- Upright of a robot that carries a turning conveyor. Datum: its lower end, on the axis.
- Stands between a steel foot plate and a steel head plate, 345.5 mm apart, and is never taken off them.
- A bearing housing, 70 mm in diameter, hangs into it from above, with a motor below.
- Outside, a shroud leaves 64 mm to each side of the axis at the top.
- Three motor drives, on front, left and right: M3 screws 24 mm to each side of the middle, at heights 80 and 180.
- A tray behind: M4 posts 25 mm to each side, at 117 and 201.
- Cables enter in grommets for 30 mm holes: front at 37, left at 262.
- Loads: 200 N sideways at height 505, and 47 N m from an off-centre parcel.
- 600 a year, indoors.

Flat outsides for the drives and a hollow inside for the housing call for square tube: 80 × 80 × 3 mm S235, sawn to 345.5 mm. The inside is 74 mm, 2 mm clear of the housing all round, and the steel welds readily to both plates.

The ports are milled to 30 mm. The lower one is the weakest section. The knock gives 200 × 0.468 = 94 N m there and the parcel 47 N m; on about 17 cm³ that is 8 MPa. The housing sets the tube's size, not strength.

The 3 mm wall is tapped directly, since nuts inside could not be held. An M3 screw finds six turns and an M4 stud four, enough for light electronics. There are twelve M3 holes on three faces and four M4 at the back. Corners of 6 mm leave 68 mm flat on each face, so the drives' screws, 48 mm apart, sit well on it.

The model, in CadQuery:

```python
"""Column tube."""

import cadquery as cq

WALL = 3
SHOULDER_TOP = 190
WAIST_Z = 546
DECK_TOP = SHOULDER_TOP - WALL
HARNESS_D = 30
COLUMN, COLUMN_WALL, COLUMN_R = 80, 3, 6
COLUMN_FOOT_T = 8
COLUMN_Z, MOTOR_PORT_Z, LEAD_PORT_Z = DECK_TOP + COLUMN_FOOT_T, 232, 457
HEAD_T = 11
HEAD_Z = WAIST_Z - HEAD_T / 2
TRAY_Z, TRAY_SCREWS, DRIVE_Z = 354, (50, 84), 325
DRIVE = dict(screws=(48, 100), screw=3)


def side(plane, x, y, z):
    """A workplane on a side of the column, z measured from the ground."""
    return cq.Workplane(plane, origin=(x, y, z - COLUMN_Z))


LENGTH = HEAD_Z - COLUMN_Z
INSIDE = COLUMN - 2 * COLUMN_WALL

bore = cq.Workplane("XY").rect(INSIDE, INSIDE).extrude(LENGTH).edges("|Z").fillet(COLUMN_R - COLUMN_WALL)
tube = cq.Workplane("XY").rect(COLUMN, COLUMN).extrude(LENGTH).edges("|Z").fillet(COLUMN_R).cut(bore)

# harness ports
tube = (
    tube.copyWorkplane(side("XZ", 0, -COLUMN / 2, MOTOR_PORT_Z))
    .pushPoints([(0, 0)])
    .hole(HARNESS_D, COLUMN_WALL)
    .copyWorkplane(side("YZ", COLUMN / 2, 0, LEAD_PORT_Z))
    .pushPoints([(0, 0)])
    .hole(HARNESS_D, COLUMN_WALL)
)

# tray screws
tube = (
    tube.copyWorkplane(side("ZX", 0, COLUMN / 2, TRAY_Z))
    .rarray(TRAY_SCREWS[1], TRAY_SCREWS[0], 2, 2)
    .hole(4, COLUMN_WALL)
)

# drive screws: through both x sides, and through the -y side
tube = (
    tube.copyWorkplane(side("YZ", COLUMN / 2, 0, DRIVE_Z))
    .rarray(*DRIVE["screws"], 2, 2)
    .hole(DRIVE["screw"], COLUMN)
    .copyWorkplane(side("XZ", 0, -COLUMN / 2, DRIVE_Z))
    .rarray(*DRIVE["screws"], 2, 2)
    .hole(DRIVE["screw"], COLUMN_WALL)
)

result = tube
```
